Lower half of a toy drone's folding arm, and the leg that the craft stands on. Datum: pivot axis, split plane z 0, x toward the rotor; mm.

Mates:
- Pivot post 4.0 at its foot; ear floor z −4.05.
- A sprung nose in the body, 0.8 wide, rests at radius 4.75 between z −3.8 and 0. Seen from the arm it stands at 230° when open and at 130° when folded, or the reverse at two corners. It must press the arm home at both ends.
- Open stop: a radial face, 42° to the arm's left or right by corner, radius 5 to 7 below z −2.8 and again above z 0, but only 6 to 7 between. Whatever passes its inner part as the arm folds must stay between those two heights, also when the arm moves up or down by its 0.15 mm of play. Folded, the bar's side rests on a wall.
- Upper half: bar 7 wide, pod 18 across on x 26.5; 3 mm screw boss at x 13.5 down to z −1.75; second screw at x 37.1. Screws 1.4 × 5.
- Motor: 8.5 can ending at z −9.3, about 90 °C; cooling air comes from above. Two 0.7 mm leads run from its lower end up beside it and into the upper half's bar.
- Rubber foot with a 3 mm neck, 1.2 long. Ground: z −27.

Loads: 15 N at the rotor, down or sideways. Quantity: 800,000 yearly.

The part is leg, wire duct and detent in one, beside a hot motor. Injection-moulded PA6 takes the heat and slides well on the post.

The pod becomes a tapering cup, 25.7 mm deep with 0.6 mm walls, that ends 1.3 mm above the ground for the foot. Three ribs inside stand 0.2 mm below the motor and centre its end, so in a hard landing the motor comes to rest on them. Two 2 mm slots low on the inboard side let the cooling air out after it has passed the whole can.

On the back of the root ring a cam rises to 5.6 mm radius, which lifts the nose by 0.85 mm. Its 55° flanks lie where the nose rests at each end, so the spring pulls the arm into its stop.

The cam's underside at z −2.4 clears the lower part of the open stop by 0.4 mm, but its top at z 0 has no room under the upper part: an arm that has risen by 0.15 mm can catch there before it is folded. As drawn, the part misses this need. The cam's top must come down to z −0.4, which leaves 0.25 mm of room with the arm raised, and 2 mm of cam height for the nose.

A bulkhead receives the upper half's screw boss and keys the halves. The bar's floor ends on a thicker wall where it meets the cup, and ribs carry its side walls on into the pod.

The model, in build123d:

```python
"""Arm bottom."""

import functools
import math
from build123d import *

WALL = 1.0  # ribs, bosses and small mouldings
BAR_WALL = 0.7
POD_WALL = 0.6
ARM_DRAFT = 2
RIB_DRAFT = 0.6
EDGE_R = 0.9
LEAD_IN = 0.3
PLAY = 0.1  # a side, between mouldings
CLEAR_D = 1.7
SINK_D = 3.1
BOSS_D = 3.0
EAR_R = 7
FOLD = 100  # front and rear lugs stop just short of each other, so the arms fold in any order
POST_D = 4
HINGE_D = POST_D + 2 * PLAY
HEEL_ANGLE = 42  # a heel on each side of the arm's root meets the open stop squarely, so the ear's wall is pushed along its length
RING_R, CAM_R, CAM_H, CAM_FLANK = 4.7, 5.6, 2.4, 55  # the arm's root ring and the raised cam on its back
NOSE_LIFT, NOSE_PRELOAD = 0.85, 0.55  # the leaf's bend on the cam and at either stop, before the hub's play is taken up
NOSE_CREST = 0.8
ARM_L, ARM_W, ARM_H = 26.5, 7, 7.8
BAR_SCREW_AT, BAR_SEAT, BAR_MEET = 13.5, -2.65, -1.75  # its boss reaches into the lower half and keys the two
POD_R, POD_BLEND = 9, 1.5
CAP_TOP = 11.3
CUP_STRAIGHT, CUP_DEPTH, CUP_END_R = 13, 25.7, 4.5
LUG_AT = 10.6
LUG_D = 3.8
LUG_DOWN = 2.1
FLUTE_ANGLES, FLUTE_AT, FLUTE_R, FLUTE_TOP = (54, 96, -54, -96), 9.4, 1.2, 1.6
TAB_H, TAB_W = 1.2, 1
SEAT_RIBS, SEAT_LEDGE, SEAT_H = 3, 0.9, 2.5  # ribs in the cup carry and centre the motor's end cap
OUTLET_AT, OUTLET_W, OUTLET_PITCH, OUTLET_TOP = 5.2, 2, 3.2, -15  # the cooling air leaves below the motor, on the inboard side
KNEE_AT, SILL_T = 6, 1.5  # the bar's side walls run on into the pod as ribs, and its floor ends on a thicker wall
STEM_D = 3
STEM_H = 1.2
STEM_HEAD_D = 4.2
MOTOR_D = 8.5
MOTOR_L = 20
MOTOR_END_PLAY = 0.2
MOTOR_FACE = CAP_TOP - POD_WALL


def tan(degrees):
    return math.tan(math.radians(degrees))


def polar(r, degrees, at=(0, 0)):
    return at[0] + r * math.cos(math.radians(degrees)), at[1] + r * math.sin(math.radians(degrees))


def outline(points, inset=0.0, rounds=()):
    """A polygon with some corners rounded (index, radius), moved in by inset."""
    area = sum(a[0] * b[1] - b[0] * a[1] for a, b in zip(points, [*points[1:], points[0]]))
    with BuildSketch() as sketch:
        Polygon(*(points if area > 0 else points[::-1]), align=None)
        for index, radius in rounds:
            fillet(sketch.vertices().sort_by_distance((*points[index], 0))[0], radius)
        if inset:
            offset(amount=-inset, kind=Kind.INTERSECTION)
    return sketch.face()


def sector(r, middle, half):
    with BuildSketch() as plan:
        Circle(r)
        add(outline([(0, 0), polar(2 * r, middle - half), polar(2 * r, middle + half)]), mode=Mode.INTERSECT)
    return plan.face()


def drafted(face, z0, z1, angle):
    """The face at height z0, drawn up or down to z1 and narrowing by the draft angle."""
    solid = Solid.extrude_taper(face, (0, 0, abs(z1 - z0)), angle)
    return (solid if z1 > z0 else solid.mirror(Plane.XY)).moved(Pos(0, 0, z0))


def prism(face, plane, half=60):
    return Solid.extrude(plane.offset(-half) * face, plane.z_dir * 2 * half)


def boss(at, d, root, tip, angle=RIB_DRAFT):
    """A drafted round boss or core pin, d across at its tip."""
    length = abs(tip - root)
    return Solid.make_cone(d / 2 + length * tan(angle), d / 2, length, Plane((*at, root), z_dir=(0, 0, tip - root)))


def rib(at, size, root, tip, turn=0.0, angle=RIB_DRAFT):
    """A drafted rib or slot, of that size in plan at its tip."""
    grow = 2 * abs(tip - root) * tan(angle)
    return drafted(Face.make_rect(size[0] + grow, size[1] + grow), root, tip, angle).moved(Location((*at, 0), (0, 0, turn)))


def bore(at, d, z0, z1):
    return Solid.make_cylinder(d / 2, abs(z1 - z0), Plane((*at, min(z0, z1))))


def lead_in(at, d, mouth, way, size=LEAD_IN):
    """The chamfer at the mouth of a hole that runs up (way = 1) or down (-1)."""
    return Solid.make_cone(d / 2 + size, d / 2 - 0.2, size + 0.2, Plane((*at, mouth), z_dir=(0, 0, way)))


NOSE_R = CAM_R - NOSE_LIFT
NOSE_HALF = math.degrees(NOSE_CREST / 2 / NOSE_R)
CAM_HALF = FOLD / 2 - math.degrees((NOSE_CREST / 2 + (NOSE_LIFT - NOSE_PRELOAD) / tan(CAM_FLANK)) / (NOSE_R + NOSE_PRELOAD))
POD = (ARM_L, 0)
LUG = (ARM_L + LUG_AT, 0)
BAR_SCREW = (BAR_SCREW_AT, 0)
HUB_OD = HINGE_D + 2 * BAR_WALL
MOTOR_END = MOTOR_FACE - MOTOR_L


def arm_bar(way, inset):
    """Root ring and bar of one arm half, or the channel inside them."""
    height, half, length = ARM_H / 2 - inset, ARM_W / 2 - inset, ARM_L - POD_R + 3
    with BuildPart() as bar:
        add(boss((0, 0), 2 * (RING_R - inset - height * tan(ARM_DRAFT)), 0, way * height, ARM_DRAFT))
        add(drafted(outline([(0, -half), (length, -half), (length, half), (0, half)]), 0, way * height, ARM_DRAFT))
        if not inset:
            fillet([e for e in bar.edges().filter_by(Axis.X) if abs(e.center().Z) > 1], EDGE_R / 2)
    return bar.part


def heels(way):
    with BuildPart() as both:
        add(drafted(sector(EAR_R - PLAY, 0, HEEL_ANGLE), 0, way * ARM_H / 2, ARM_DRAFT))
        fillet([e for e in both.edges() if abs(e.center().Z) > ARM_H / 2 - PLAY], EDGE_R / 2)
    return both.part


def lug(height):
    with BuildSketch() as plan:
        with Locations((LUG[0] - 2, 0)):
            SlotCenterToCenter(4, LUG_D)
    return drafted(plan.face(), 0, height, 1)


def about_pod(profile):
    return Solid.revolve(Plane.XZ * profile, 360, Axis.Z).moved(Location((*POD, 0), (0, 0, 180)))


def cup(inset):
    knee = (POD_R - inset - CUP_STRAIGHT * tan(ARM_DRAFT), -CUP_STRAIGHT)
    tip = (CUP_END_R - inset / 2, inset - CUP_DEPTH)
    with BuildSketch() as profile:
        with BuildLine():
            wall = Line((POD_R - inset, 0), knee)
            TangentArc(knee, tip, tangent=wall % 1)
            Polyline(tip, (0, tip[1]), (0, 0), wall @ 0)
        make_face()
    return about_pod(profile.face())


def bar_joint(form):
    """The edges along which the bar meets the pod."""
    return form.edges().filter_by_position(Axis.X, ARM_L - POD_R - 0.5, ARM_L - POD_R + 1).filter_by(lambda e: PLAY < abs(e.center().Z) < ARM_H / 2 + PLAY)


def cam():
    """The raised back of the lower root ring, with a flank at each end."""
    crest = {way: polar(CAM_R, 180 + way * CAM_HALF) for way in (-1, 1)}
    edge = {way: [polar(run, 180 + way * (CAM_HALF + NOSE_HALF + 90 + CAM_FLANK), crest[way]) for run in (-4, 2)] for way in (-1, 1)}
    with BuildSketch() as plan:
        Circle(CAM_R)
        add(outline([*edge[-1], *edge[1][::-1]]), mode=Mode.INTERSECT)
    return drafted(plan.face(), 0, -CAM_H, RIB_DRAFT)


def outlets():
    """Two slots low in the cup, open toward the body."""
    return [rib((ARM_L - OUTLET_AT - POD_R / 2, side * OUTLET_PITCH / 2), (POD_R, OUTLET_W), -CUP_DEPTH, OUTLET_TOP) for side in (-1, 1)]


@functools.cache
def arm_bottom_form():
    with BuildPart() as flute:
        add(boss((0, 0), 2 * FLUTE_R, -CUP_DEPTH, -FLUTE_TOP))
        fillet(flute.edges().sort_by(Axis.Z)[-1], FLUTE_R - 0.2)
    with BuildPart() as form:
        add([arm_bar(-1, 0), cup(0)])
        fillet(bar_joint(form), POD_BLEND)
        add([heels(-1), cam(), lug(-LUG_DOWN)])
        with Locations(*(polar(FLUTE_AT, angle, POD) for angle in FLUTE_ANGLES)):
            add(flute.part, mode=Mode.SUBTRACT)
        add(boss(BAR_SCREW, SINK_D, -ARM_H, BAR_SEAT), mode=Mode.SUBTRACT)
        add([bore(POD, STEM_D, -CUP_DEPTH, STEM_H - CUP_DEPTH), lead_in(POD, STEM_D, -CUP_DEPTH, 1), lead_in((0, 0), HINGE_D, -ARM_H / 2, 1)], mode=Mode.SUBTRACT)
    return form.part


def knees(root):
    return [rib((ARM_L - KNEE_AT - 1.5, side * (ARM_W - BAR_WALL) / 2), (3, BAR_WALL), root, 0) for side in (-1, 1)]


def seat_rib():
    """From the pod's axis along +x: a ledge under the motor, a guide beside its end cap, and a tab that centres the arm's top."""
    ledge, guide, tab = MOTOR_END - MOTOR_END_PLAY, MOTOR_D / 2 + PLAY / 2, POD_R - POD_WALL - PLAY
    lean, top = tan(ARM_DRAFT), MOTOR_END + SEAT_H
    seat = [(guide - SEAT_LEDGE - PLAY, -CUP_DEPTH), (guide - SEAT_LEDGE + PLAY, ledge), (guide, ledge), (guide + PLAY / 3, top), (POD_R, top), (POD_R, -CUP_DEPTH)]
    stem = [(tab - TAB_W - 2 * PLAY, -CUP_DEPTH), (tab - TAB_W, TAB_H), (tab - TAB_H * lean, TAB_H), (tab, 0), (POD_R, 0), (POD_R, -CUP_DEPTH)]
    return [prism(outline(profile), Plane.XZ, WALL) & rib((POD_R / 2, 0), (2 * POD_R, POD_WALL), -CUP_DEPTH, tip) for profile, tip in ((seat, top), (stem, TAB_H))]


floor = BAR_WALL - ARM_H / 2
with BuildPart() as ribs:
    with Locations((*POD, 0)):
        with PolarLocations(0, SEAT_RIBS):
            add(seat_rib())
    add([*knees(-CUP_DEPTH), rib((ARM_L - POD_R, 0), (2 * SILL_T, ARM_W - BAR_WALL), -CUP_DEPTH, floor)])
    add(cup(POD_WALL / 2).fuse(bore(POD, 2 * POD_R, 0, TAB_H)), mode=Mode.INTERSECT)
with BuildPart() as room:
    add([arm_bar(-1, BAR_WALL), cup(POD_WALL)])
    # hub, the bulkhead that takes the bar's screw boss, backing of the flutes and the foot's collar
    add(boss((0, 0), HUB_OD - PLAY, -ARM_H / 2, 0), mode=Mode.SUBTRACT)
    add(rib(BAR_SCREW, (BOSS_D + 2 * BAR_WALL, ARM_W), floor, BAR_MEET + WALL), mode=Mode.SUBTRACT)
    add([boss(polar(FLUTE_AT, angle, POD), 2 * (FLUTE_R + POD_WALL), -CUP_DEPTH, 0) for angle in FLUTE_ANGLES], mode=Mode.SUBTRACT)
    add(boss(POD, STEM_HEAD_D + POD_WALL, -CUP_DEPTH, STEM_H - CUP_DEPTH), mode=Mode.SUBTRACT)
with BuildPart() as arm:
    add(arm_bottom_form())
    add(room.part, mode=Mode.SUBTRACT)
    add(ribs.part)
    add([boss((0, 0), HINGE_D, 0, -ARM_H / 2), bore(LUG, CLEAR_D, 0, -ARM_H)], mode=Mode.SUBTRACT)
    add([boss(BAR_SCREW, BOSS_D + PLAY / 2, 0, BAR_MEET), lead_in(BAR_SCREW, BOSS_D, BAR_MEET + WALL, -1, 0.2), bore(BAR_SCREW, CLEAR_D, 0, -ARM_H)], mode=Mode.SUBTRACT)
    add(outlets(), mode=Mode.SUBTRACT)

result = arm.part
```
